On a robotic lawn mower this part carries the shaft of a driven wheel and joins its gearbox to the chassis. Measure z from the gearbox's front face toward the wheel.

- Gearbox: 42 mm across, centring boss 25 mm x 2 mm high, four M3 threads on a 35 mm circle at 45°; a nylon washer, 5.5 mm across and 0.5 mm thick, seals the head of each screw
- Chassis: flat ring at z = 0, 42.7 mm inside and 50.4 mm outside, with pilot holes for 3.9 mm screws at (±31, ±15); this joint must keep out a hose jet
- Two bearings, 10 x 22 x 6 mm, at z = 18 to 24 and 33 to 39, with a 22 mm bore circlip on the gearbox side
- Shaft seal 10 x 22 x 7 mm from z = 41.5
- Near the shaft, the turning wheel begins at z = 50, and at z = 47 outside a 31 mm circle
- Loads: 220 N across the shaft at z = 60; 8 N m of torque
- Wet grass, up to 60 °C
- 40,000 a year

Both bearings must stay in line and tight in a wet, warm part. I mould it in PBT-GF30, since nylon would swell by about 0.05 mm on a 22 mm seat. The mould leaves stock in the bore. The gearbox's pilot, the circlip groove and one seat for both bearings are then bored in one chucking.

The seat is 21.95 mm, 0.05 mm tight. Warming by 40 K opens it by roughly 0.04 mm against the steel ring, so some grip remains at 60 °C. A shoulder at z = 39 stops the outer bearing, and the seal has its own 22 mm seat beyond.

The tube tapers from 29 to 28.2 mm. At its root 220 N × 56 mm bends it to 8.5 MPa. Four ribs brace it, set between the gearbox screws. The flange is 74 x 54 x 4 mm. A groove 1.15 mm deep in its face squeezes a 1.5 mm O-ring by 0.35 mm on the chassis ring.

CAD program (CadQuery, mm):

```python
"""Bearing housing."""

import math
import cadquery as cq

THIN = 2.5
DRAFT = 1
CORE_DRAFT = 0.5
BIG_CLEAR = 4.4
PAD_SCREWS = [(x, y) for x in (-31, 31) for y in (-15, 15)]
GEARBOX_BOSS = 25
GEARBOX_PCD = 35
FLANGE_T, HOUSING_D, HOUSING_L = 4, 29, 49
BEARING_D = 22
BEARING_W = 6
BEARINGS_Z = (18, 33)
BEARING_SEAT, BEARING_WAY, PILOT_BORE = BEARING_D - 0.05, BEARING_D + 0.1, GEARBOX_BOSS + 0.04  # the seat stays tight at 60 C
CIRCLIP_Z = BEARINGS_Z[1] + BEARING_W
BORE_GROOVE = 23
CIRCLIP_SLOT = 1.1
SEAL_Z = 41.5
PAD_ORING, ORING_GROOVE = (45, 1.5), (2.1, 1.15)  # the ring's bore and cord; the groove's width and depth


def tan(degrees):
    return math.tan(math.radians(degrees))


def o_ring_groove(z):
    r, (width, depth) = PAD_ORING[0] / 2, ORING_GROOVE
    return cq.Workplane("XY", origin=(0, 0, z)).circle(r + width).circle(r).extrude(depth)


def housing_bore():
    """From the flange to the bearings' shoulder: the gearbox's pilot, the circlip's groove and one seat for both bearings."""
    near, way, seat = BEARINGS_Z[0], BEARING_WAY / 2, BEARING_SEAT / 2
    return [
        (PILOT_BORE / 2, 0),
        (PILOT_BORE / 2, 2.2),
        (way + 0.45, 2.2),
        (way + 0.45, near - 4.5),
        (way, near - 3.5),
        (way, near - CIRCLIP_SLOT),
        (BORE_GROOVE / 2, near - CIRCLIP_SLOT),
        (BORE_GROOVE / 2, near),
        (way, near),
        (seat, near + 0.5),
        (seat, CIRCLIP_Z),
    ]


seal = BEARING_D / 2
barrel_l = HOUSING_L - FLANGE_T

flange = (
    cq.Workplane("XY")
    .placeSketch(cq.Sketch().rect(74, 54).vertices().fillet(14))
    .extrude(FLANGE_T, taper=DRAFT)
)
barrel = (
    cq.Workplane("XY", origin=(0, 0, FLANGE_T))
    .circle((HOUSING_D - 0.8) / 2 + barrel_l * tan(CORE_DRAFT))
    .extrude(barrel_l, taper=CORE_DRAFT)
)

rib_start, rib_end = HOUSING_D / 2 - 1.5, 25
ribs = (
    cq.Workplane("XY", origin=(0, 0, FLANGE_T))
    .polarArray((rib_start + rib_end) / 2, 0, 360, 4)
    .rect(rib_end - rib_start, THIN)
    .extrude(24 - FLANGE_T, taper=CORE_DRAFT)
)

bore = (
    cq.Workplane("XZ")
    .polyline([
        (0, 0),
        *housing_bore(),
        (seal - 1.5, CIRCLIP_Z),
        (seal - 1.5, SEAL_Z),
        (seal, SEAL_Z),
        (seal, HOUSING_L - 0.6),
        (seal + 0.4, HOUSING_L),
        (0, HOUSING_L),
    ])
    .close()
    .revolve(360, (0, 0), (0, 1))
)

pad_holes = cq.Workplane("XY").pushPoints(PAD_SCREWS).circle(BIG_CLEAR / 2).extrude(FLANGE_T)
gearbox_holes = cq.Workplane("XY").polarArray(GEARBOX_PCD / 2, 45, 360, 4).circle(3.4 / 2).extrude(FLANGE_T)

result = (
    flange.union(barrel)
    .union(ribs)
    .cut(bore)
    .cut(o_ring_groove(0))
    .cut(pad_holes)
    .cut(gearbox_holes)
)
```
